Inside a vacuum valve, a bellows seals each moving shaft. Its still end needs a ring that joins it, leak-tight, to the tube around it.

Take the bellows' end face as zero, with the ring behind it. The bellows is 26 mm outside and 14 inside, of thin sheet, and is joined by laser weld. The tube's end has a 32 mm socket, 8 deep, from 2.8 to 10.8 mm, with a 30 degree lead-in over its last 1.5. At 11 mm the actuator body's flat floor stops the ring. A guide sleeve of 13.6 mm slides through the middle, 36 mm each stroke, and must not touch.

Vacuum of 1e-9 mbar lies outside the bellows, air inside and behind. The joint to the tube must come apart for service and bear a 150 °C bake; pressure loads are below 100 N. Make 800 a year.

A thin bellows edge and a thick ring don't melt together evenly. So the front is a lip only 1 mm thick and 26 mm wide, standing 2 mm out from a 22 mm neck. It is 316L, which welds cleanly and doesn't rust.

The tube joint is an O-ring, since it has to come apart. The disc behind the neck is 8 mm thick and 31.94 mm wide, which slips into the 32 mm socket. Its groove is 2.4 mm wide with a floor of 29.3 mm, and squeezes a 1.78 mm cord by 24%. The groove's middle is at 6.5 mm, clear of the socket's lead-in. A 0.5 mm chamfer helps the disc enter.

The total length of 11 mm puts the back on the body's floor, with 0.2 mm left at the socket's bottom. A bore of 14.5 mm gives the sleeve 0.45 mm all round. Everything is round, so the ring is simply turned.

The model, in FreeCAD:

```python
"""Bellows flange."""

import FreeCAD as App
import Part
from FreeCAD import Vector

EDGE = 0.5
PLAY = 0.06  # off the disc's diameter, so that it slips into the socket
GROOVE_W = 2.4
GROOVE_H = 1.35
LIP_T = 1  # weld lips
BELLOWS_OD = 26
SEAT_D = 32  # bore of the tube's socket, in which the O-ring seals
FLANGE_T, NECK_D, NECK_L, FLANGE_BORE = 8, 22, 2, 14.5
FLANGE_L = LIP_T + NECK_L + FLANGE_T
FLANGE_RING = 6.5


def rod(d, z0, z1):
    """A cylinder along z."""
    return Part.makeCylinder(d / 2, z1 - z0, Vector(0, 0, z0))


def groove(d0, d1, z, width):
    """A turned groove between two diameters, with its middle at z."""
    z0, z1 = z - width / 2, z + width / 2
    return rod(max(d0, d1), z0, z1).cut(rod(min(d0, d1), z0, z1))


def rims(part, d, *heights):
    """The round edges of one diameter at these heights."""
    return [
        e
        for e in part.Edges
        if isinstance(e.Curve, Part.Circle)
        and abs(2 * e.Curve.Radius - d) < 1e-3
        and any(abs(e.Curve.Center.z - z) < 1e-3 for z in heights)
    ]


flange = rod(BELLOWS_OD, 0, LIP_T).multiFuse([
    rod(NECK_D, 0, FLANGE_L),
    rod(SEAT_D - PLAY, FLANGE_L - FLANGE_T, FLANGE_L),
]).removeSplitter()
flange = flange.makeChamfer(EDGE, rims(flange, SEAT_D - PLAY, FLANGE_L - FLANGE_T))
flange = flange.cut(groove(SEAT_D, SEAT_D - 2 * GROOVE_H, FLANGE_RING, GROOVE_W))
flange = flange.cut(rod(FLANGE_BORE, 0, FLANGE_L))

result = flange
Part.show(result)
```
